- A screen hangs on a swinging arm at one corner of a welded stainless frame. This part joins the arm's upright pivot to the frame.
- Datum: the pivot's axis, at the level of the frame's top.
- Around it are three rails, 40 mm deep, with their tops at that level. One has its face 40 mm in front of the axis, one 40 mm behind it, and one 46 mm to the right. The left side is open.
- The pivot has a flange of 78 mm that sits at the datum level, with four M6 countersunk screws on a 60 mm circle, at 45° to the rails. They reach 9 mm below the flange.
- A deck plate lies on the rails, so nothing else may stand above them.
- Load: a tilting moment of 85 N m, from the screen's weight and a pull at its edge.
- Twenty a year.

Three rails surround the pivot, so the simplest support is a flat plate welded between them. It is 92 x 80 mm: the 80 mm fills the gap between front and rear rails, and the 92 mm starts at the right-hand rail and is centred on the axis. Its top is flush with the rails, so the deck still lies flat.

It is laser-cut from 304, which welds to the frame without a change of metal. Four M6 threads are tapped on the 60 mm circle.

Thickness follows from threads and bending. At 8 mm, the M6 screws have more than one diameter of thread. The moment puts about 85,000 / (2 x 42.4) = 1,000 N on each screw, 19 mm from the welded edge. Spread over some 40 mm of plate, that bends it to about 45 MPa, well below yield. The corners are rounded to 4 mm.

CAD program (CadQuery, mm):

```python
"""Gusset. The origin is on the pivot's axis at the plate's underside, 8 mm below the datum; the top, at z = 8, is level with the frame's top."""

import cadquery as cq

FOOTPRINT = 660
TUBE = 40
INNER = FOOTPRINT / 2 - TUBE
ARM_POST = (244, 250)
GUSSET_T = 8

size = (2 * (INNER - ARM_POST[0]), 2 * (INNER - ARM_POST[1]), GUSSET_T)
d = 6
r = 4

result = (
    cq.Workplane("XY")
    .box(*size, centered=(True, True, False))
    .edges("|Z")
    .fillet(r)
    .faces(">Z")
    .workplane(origin=(0, 0, size[2]))
    .polarArray(60 / 2, 45, 360, 4)
    .hole(d)
)
```
